This part carries the contact bridge of a 63 A switch and moves 6.9 mm forward to open it. Depths run rearwards from the drive pins' axis, switch on; everything is centred.

- Drive: two 2 mm pins, one from each side. Their wires run forward 5.1 mm off centre, sloping 12° on, 48° off.
- Bridge: upright, 10 x 2 mm, 21.2 mm tall, rear face at 12.4 mm. Both edges are notched at mid-height, 2 mm high and 0.8 mm deep. Opening picks it up after 1.8 mm.
- Contact spring: 5 mm bore, from 3.4 mm to the bridge, 46 N.
- Opening spring: 5.4 mm bore, pushes forward at 28.9 mm, 23 N.
- Case: side grooves 2.3 mm high, 21.4 mm across floors, 16 mm between lips; 5.4 mm height elsewhere.

Arcs 7.5 mm above and below centre must stay apart. Damp mustn't jam it. 100,000 a year.

The fit in the grooves decides the material. PBT-GF30 V0 takes up little moisture, so 2 mm wings can run with 0.15 mm of play above and below. It is injection moulded.

The wings are 21 mm across and 27.6 mm long. The length resists tipping: with the wires at 12°, the springs' 46 + 23 = 69 N put about 69 × tan 12° = 15 N across the guides. In mid-swing, with the wires at 28°, it is about 56 × tan 28° = 30 N.

Between the wings is a 5 mm thick frame with two windows. The front one is 10.4 mm wide and holds the bridge and its spring. Its rear bar starts at 14.2 mm, which gives the 1.8 mm before pick-up. Keys 1.7 mm thick in the notches keep the bridge from shifting up or down.

A 1.3 mm web closes the rear window and lies between the arcs as the switch opens. The step down to it lengthens the creepage path.

Pegs of 4.4 mm centre both springs. The eye for the pins is 5.8 mm wide, to fit between the wires.

The model, in FreeCAD:

```python
"""Slider. y runs rearwards; the drive pins' axis, from which depths are given, is at y = PIN_Y, about -40.6."""

import math
import FreeCAD as App
import Part
from FreeCAD import Vector

PLAY = 0.2
INSIDE = 10.7
RIB = 1.3
STRAP_T = 2
STRAP_W = 10
STRAP_Y = -26.2
SWITCH_Z = 28
WIPE = 1.8
TIP_H = 1
BRIDGE_Y = STRAP_Y - 2 * TIP_H
NOTCH_W = 2
NOTCH_DEEP = 0.8
PEG_D = 4.4
PIVOT_Y = -60.5
PIVOT_Z = 34
CRANK_R, CRANK_ON, LINK_L, LINK_D, LINK_BEND, LINK_LEG = 6, -30, 15, 2, 2, 5
LINK_X = LINK_LEG + 0.1
CRANK_HALF = LINK_X - LINK_BEND - PLAY
CRANK = (CRANK_R * math.cos(math.radians(CRANK_ON)), CRANK_R * math.sin(math.radians(CRANK_ON)))
CRANK_Y, CRANK_Z = PIVOT_Y + CRANK[0], PIVOT_Z + CRANK[1]
PIN_Y = CRANK_Y + math.sqrt(LINK_L**2 - (CRANK_Z - SWITCH_Z) ** 2)
SLIDER_T, SLIDER_HALF, SLIDER_END, SLIDER_WING = 5, 7, -11.7, 2
CONTACT_SPRING = (1, 7, 3, 10, 7)
CONTACT_SEAT = BRIDGE_Y - STRAP_T - CONTACT_SPRING[4]


def span(x0, x1, y0, y1, thick):
    """A plate by its four sides, centred on z = 0."""
    corner = Vector(min(x0, x1), min(y0, y1), -thick / 2)
    return Part.makeBox(abs(x1 - x0), abs(y1 - y0), thick, corner)


def band(width, y0, y1, thick):
    """A plate by its width and ends."""
    return span(-width / 2, width / 2, y0, y1, thick)


def rod(d, y0, y1):
    """A cylinder from front to back."""
    return Part.makeCylinder(d / 2, y1 - y0, Vector(0, y0, 0), Vector(0, 1, 0))


def round_corners(plate, ends, r):
    """Round the upright edges at the given ends in y."""
    edges = [
        e for e in plate.Edges
        if e.BoundBox.ZLength > 1 and any(abs(e.CenterOfMass.y - y) < 0.01 for y in ends)
    ]
    return plate.makeFillet(r, edges)


front, window, lift = PIN_Y + LINK_D / 2 + 0.3, STRAP_W + 2 * PLAY, BRIDGE_Y + WIPE

slider = band(2 * SLIDER_HALF, front, SLIDER_END, SLIDER_T).multiFuse([
    band(2 * CRANK_HALF, PIN_Y - 2.8, front, SLIDER_T),
    band(2 * (INSIDE - PLAY), front, SLIDER_END, SLIDER_WING),
]).removeSplitter()

contact_window = band(window, CONTACT_SEAT, lift, 2 * SLIDER_T)
slider = slider.cut(round_corners(contact_window, [CONTACT_SEAT], 0.8))
rear_window = band(window, lift + 2, SLIDER_END - 2, 2 * SLIDER_T)
slider = slider.cut(round_corners(rear_window, [lift + 2, SLIDER_END - 2], 0.8))

# a web parts the two arcs; the step down to it lengthens the creepage
web = band(window, lift + 1, SLIDER_END - 1, RIB)

# keys in the bridge's notches
keys = [
    span(s * (window / 2 - NOTCH_DEEP), s * window / 2,
         BRIDGE_Y - STRAP_T - 0.5, lift, NOTCH_W - 0.3)
    for s in (1, -1)
]

pegs = [
    rod(PEG_D, CONTACT_SEAT, CONTACT_SEAT + 1.2),
    rod(PEG_D, SLIDER_END, SLIDER_END + 2),
]
slider = slider.multiFuse([web] + keys + pegs).removeSplitter()

pin_hole = Part.makeCylinder(
    (LINK_D + PLAY) / 2, 2 * CRANK_HALF, Vector(-CRANK_HALF, PIN_Y, 0), Vector(1, 0, 0)
)
result = slider.cut(pin_hole)
Part.show(result)
```
